An M12 bolt in the end of a gearbox shaft has to hold a taper roller bearing on its seat. Design what goes between bolt and bearing.

Measure from the bearing's outer end face. The inner ring shows a flat ring there, from 36 to 46 mm across. The shaft ends 0.5 mm below this face and must not be touched, or the bearing comes loose. A sealing cap closes the housing 20 mm above the face. Under the bolt's head, 7.5 mm high, sits a locking washer 19.5 mm across and 2 mm thick. The bolt is tightened to 30 kN. Oil splashes everywhere. We need 400 a year.

The force enters near the bolt and leaves at the bearing, so this is a disc in bending, and its thickness matters most. Bolt head and locking washer take 9.5 of the 20 mm. An 8 mm disc leaves 2.5 mm under the cap.

Across its weakest section, through the hole, the disc sees 30,000 / π × 11.4 / 315 = 346 MPa. That is above the yield of normalised C45 bar of this size, 305 MPa, and well above that of mild steel. Normalised C45 would be overstressed by 13%, so the disc is made of quenched and tempered 42CrMo4, which yields at 650 MPa in this size. The bar is bought in that state and needs no hardening after turning. A test at full preload still has to show that the disc keeps its shape. A solid disc of this size would dish by about 0.05 mm. The hole adds to that, but the 0.5 mm gap to the shaft should stay open.

The outside is 43 mm, so it bears on the inner ring only and keeps clear of the rollers. The hole is 13.5 mm. It is turned from bar, with 0.3 mm chamfers on the outside, and blackened.

CAD program (OpenSCAD, mm):

```openscad
// Shaft washer.

$fn = 96;

clear = 13.5;  // M12 clearance hole
d = 43;
t = 8;
chamfer = 0.3;

// of 42CrMo4 bar, quenched and tempered; normalised C45 would yield
rotate_extrude()
    polygon([
        [clear / 2, 0],
        [d / 2 - chamfer, 0],
        [d / 2, chamfer],
        [d / 2, t - chamfer],
        [d / 2 - chamfer, t],
        [clear / 2, t]
    ]);
```
